- Removable half of the clamp that holds a small wind generator on a yacht's stern pole. Taking it off frees the machine, with ordinary hand tools.
- Datum: the pole's axis and its top end; heights in mm.
- It presses on a rubber insert round the 48.3 pole. The insert is 58 outside and runs from +3 to −61.
- The fixed half of the clamp has a flat face 1 mm behind the axis, and a roof whose underside is at +3.
- In that face are four M5 threads, 10 deep, 35.5 either side of the axis, at −18 and −50. The screws are 20 long, with 0.6 washers 9 across, tightened to 3 N m.
- The rotor pushes the head sideways with 250 N at +99.
- Rain and salt spray, for years.
- Yearly need: 2,000.

Four screws at 3 N m each pull with about 3 kN (3 N m / (0.2 × 5 mm)), and the cap must turn that into even pressure on the rubber. It is therefore a half shell, 7 mm thick and 63 mm high, which covers nearly the insert's whole height.

A356 is gravity die cast, with the mould parted at the split face. The ends have 2° of draft, and the part is powder coated against salt.

- The split face lies 1 mm ahead of the axis. With the fixed half, that leaves a 2 mm gap for the screws to take up.
- The top stays 1 mm below the roof, so the cap cannot jam there before it grips.
- The ears are spot-faced 9.5 mm from the split face. A 20 mm screw then engages 20 − 0.6 − 9.5 − 2 = 7.9 mm of thread.
- The 10 mm spot faces cut into the shell, which keeps the screws close to it. About 3.3 mm of wall remains beside them.

The part in CadQuery (millimetres):

```python
"""Clamp cap. Its origin is on the pole's axis, 13 mm above the pole's top end; +X points from the fixed half to the cap.
CLAMP_Z and the heights in CLAMP_SCREWS count from the rotor's axis, 99 mm above the pole's top end."""

import math
import cadquery as cq

LEAD_IN = 0.5
NECK_D = 72
CLAMP_Z, CLAMP_H, CLAMP_ROOF, CLAMP_BORE, CLAMP_GAP = -86, 74, 10, 58, 2
CLAMP_SCREWS = [(y, z) for z in (-117, -149) for y in (-35.5, 35.5)]
EAR_D, EAR_END, EAR_SEAT, EAR_DOME, EAR_BLEND, CAP_GAP, DIE_DRAFT = 12, 18, 10.5, 5, 1.5, 1, 2
M5_HOLE = 5.5
M5_SEAT = 10


def lean(length, angle):
    return length * math.tan(math.radians(angle))


def clamp_holes(diameter, x=0):
    return (
        cq.Workplane("YZ", origin=(x, 0, 0))
        .pushPoints([(y, z - CLAMP_Z) for y, z in CLAMP_SCREWS])
        .circle(diameter / 2)
        .extrude(NECK_D)
    )


def clamp_sleeve():
    """Both halves of the clamp before they are split; the ears are domed over their tapped holes."""
    length = EAR_SEAT + LEAD_IN
    ear = (
        cq.Workplane("XY")
        .polyline([(-EAR_END, 0), (-EAR_END, EAR_D / 2 - lean(EAR_END, DIE_DRAFT)), (0, EAR_D / 2),
                   (length, EAR_D / 2 - lean(length, DIE_DRAFT)), (length, 0)])
        .close()
        .revolve(360, (0, 0, 0), (1, 0, 0))
        .faces("<X").edges().fillet(EAR_DOME)
    )
    sleeve = cq.Workplane("XY").circle(NECK_D / 2).extrude(-CLAMP_H)
    for y, z in CLAMP_SCREWS:
        turned = ear.rotate((0, 0, 0), (1, 0, 0), 180 if y > 0 else 0)
        sleeve = sleeve.union(turned.translate((0, y, z - CLAMP_Z)))

    # the ears' outlines are the inner wires of the sleeve's wall
    wall = sleeve.faces("%CYLINDER").val()
    roots = [edge for wire in wall.innerWires() for edge in wire.Edges()]
    sleeve = sleeve.newObject(roots).fillet(EAR_BLEND)
    return sleeve.cut(cq.Workplane("XY").circle(CLAMP_BORE / 2).extrude(-CLAMP_H))


def cap_side():
    """The cap's ends have draft toward +X."""
    top, foot, fall = -CLAMP_ROOF - CAP_GAP, -CLAMP_H, lean(NECK_D, DIE_DRAFT)
    return (
        cq.Workplane("XZ")
        .polyline([(0, foot), (NECK_D, foot + fall), (NECK_D, top - fall), (0, top)])
        .close()
        .extrude(NECK_D, both=True)
    )


def cap_casting():
    """Half a sleeve with four ears."""
    gap = cq.Workplane("YZ").rect(3 * NECK_D, 3 * NECK_D).extrude(CLAMP_GAP / 2, both=True)
    return clamp_sleeve().intersect(cap_side()).edges("%ELLIPSE").fillet(1).cut(gap)


result = (
    cap_casting()
    .cut(clamp_holes(M5_HOLE))
    .cut(clamp_holes(M5_SEAT, EAR_SEAT))
)
```
